Two small pieces per model, 100 a year, must hold the rear edge of a bonnet down on its stands and take up the scatter of cut sheet, 0.2 mm either way on each piece.

Datum: the top edge of a slot in the upright screen frame, at the frame's front face. The slot is 7.5 mm wide and goes through 2 mm of sheet. A tab of the bonnet, 7 mm wide, reaches 1.5 mm into it; its top surface lies 2.0 mm below the datum at the front face and falls 8° toward the front. Behind the frame there is an opening 8 mm wide and 3 mm deep, from 0.5 mm above the datum to 2.5 mm below; it is open at the back, with 10 mm free beyond. In front, up to 12 mm is free.

A press on the bonnet's front edge lifts its rear edge with up to 3 N. The piece goes in by hand from the front and must not work loose. It may get wet.

The gap between slot and bonnet already tapers by 8°, so the piece is a wedge of the same angle: flat on top, sloping below. Each millimetre of push closes 0.14 mm of slack. It rubs on both faces, so a friction coefficient above tan 4° = 0.07 keeps it in place, which plastic on plastic gives even when wet; glue secures it for good.

It is 12 mm long: 8 mm in front as a grip, 2 mm in the frame and 2 mm behind. Frame and bonnet can together widen or narrow the gap by 0.4 mm, which shifts the piece by 2.8 mm. Inward, its tail comes 1.8 mm out of the opening's back; outward, it stands 10.8 mm in front and still has 1.2 mm in the slot. The print itself can come out 0.2 mm too thick or too thin, which makes 0.6 mm and 4.3 mm in all. Inward there is room for that; outward, the tail would stop 0.3 mm short of the slot and the nose would stand 12.3 mm out, more than is free. So I measure each piece, and one thicker than 3.1 mm at the front must be rubbed down to that on its sloping face before it goes in. It tapers from 3.1 mm at the front to 1.4 mm at the tail. A width of 7 mm leaves 0.5 mm play in the slot, and 0.5 mm chamfers on the upright edges help it in.

The 3 N lift is small for a section this size. I print it solid in PETG on its flat top, so the sloping face needs no support.

The part in build123d (millimetres):

```python
"""Hood key. A wedge, pushed into the frame's slot until it holds the hood down on the support."""

from math import radians, tan
from build123d import *

HOOD_SLOPE = 8
HOOD_Z = 60
HOOD_GAP = 0.25  # glue line to the frame
SHEET_T = 2  # frame
KEY_W = 7
KEY_NOSE = 8
KEY_TOP = 62
LEAD_IN = 0.5


def hood_top(y):
    return HOOD_Z + (y + HOOD_GAP) * tan(radians(HOOD_SLOPE))


tail = 2 * SHEET_T
with BuildPart() as key:
    with BuildSketch(Plane.YZ):
        Polygon((-KEY_NOSE, 0), (-KEY_NOSE, hood_top(-KEY_NOSE) - KEY_TOP), (tail, hood_top(tail) - KEY_TOP), (tail, 0), align=None)
    extrude(amount=KEY_W / 2, both=True)
    chamfer(key.edges().filter_by(Axis.Z), LEAD_IN)

result = key.part
```
